- A finger and thumb pull this piece out 2 mm to free a gimbal axis, and push it in to lock.
- It sits on a steel bolt that slides out of the rim of a 51 mm round hub. Datum: the bolt's end shoulder, outward positive.
- Bolt: 3.9 mm thick up to the shoulder, then a stem 2 mm thick and 3 mm long.
- The shoulder stands 0.1 mm off the rim when locked, 2.1 mm when released.
- The bolt is round and can't stop the knob turning. The hub has a 2.4 mm hole for that, parallel to the bolt and 4.1 mm beside it round the rim. Its bottom is 5.5 mm below the shoulder when locked.
- Room along the motor's axis: 3.5 mm from the bolt's axis to the fixed housing on one side, 4.5 mm to the arm on the other.
- A sprung ball holds the bolt with 5 to 7 N.
- 36,000 a year, gloves likely.

The knob has to be pulled, yet when locked it lies almost on the rim. So the head stands on a neck. The neck is 10.8 mm long and 2.4 mm high, the head 18 mm long, which leaves 3.6 mm free under each end. The hub's rim curves away there, and the gap grows to about 4 mm at the tips: enough for a fingertip.

Across, the head is 5.6 mm wide, 2.8 mm each side of the bolt, so it clears the housing by 0.7 mm.

A 2.2 mm peg, 5.2 mm long, runs in the hub's hole. When released it is still about 2.8 mm deep, and when locked it ends 0.3 mm short of the bottom.

It is moulded in ABS in one shot, parted under the head, so no slide is needed. The bore for the stem is 2.04 mm wide and 3.1 mm deep, and the knob is bonded there. The top edge is rounded by 0.7 mm.

CAD program (build123d, mm):

```python
"""Lock knob. Its head stands on a neck, so that finger and thumb get under its ends to unlock."""

import math
from build123d import *

DRAFT = 1
KNOB_NECK = (10.8, 4, 2.4)
KNOB_HEAD = (18, 5.6, 1.8)
KNOB_PEG, KNOB_STEM = (-4.1, 2.2, 5.2), (2, 3)  # peg against turning: place, diameter, length; stem of the bolt
DOWN, UP = (0, 0, -1), (0, 0, 1)


def slope(angle):
    return math.tan(math.radians(angle))


def level(z):
    return Plane.XY.offset(z)


def peg(at, along, d, length, draft=0):
    """A round post or core pin that narrows by its draft."""
    base = Plane(at, z_dir=along)
    return Solid.make_cone(d / 2, d / 2 - length * slope(draft), length, base) if draft else Solid.make_cylinder(d / 2, length, base)


def pill(plane, length, width, height, draft=0):
    """A round-ended slot or key."""
    with BuildPart() as solid:
        with BuildSketch(plane):
            SlotOverall(length, width)
        extrude(amount=height, taper=draft)
    return solid.part


neck = KNOB_NECK[2]
with BuildPart() as knob:
    add(pill(level(neck), *KNOB_NECK[:2], -neck, DRAFT))
    add(pill(level(neck), *KNOB_HEAD, 6))
    fillet(knob.faces().sort_by(Axis.Z)[-1].edges(), 0.7)
    add(peg((KNOB_PEG[0], 0, 0), DOWN, *KNOB_PEG[1:], 0.5))
    add(peg((0, 0, 0), UP, KNOB_STEM[0] + 0.04, KNOB_STEM[1] + 0.1), mode=Mode.SUBTRACT)

result = knob.part
```
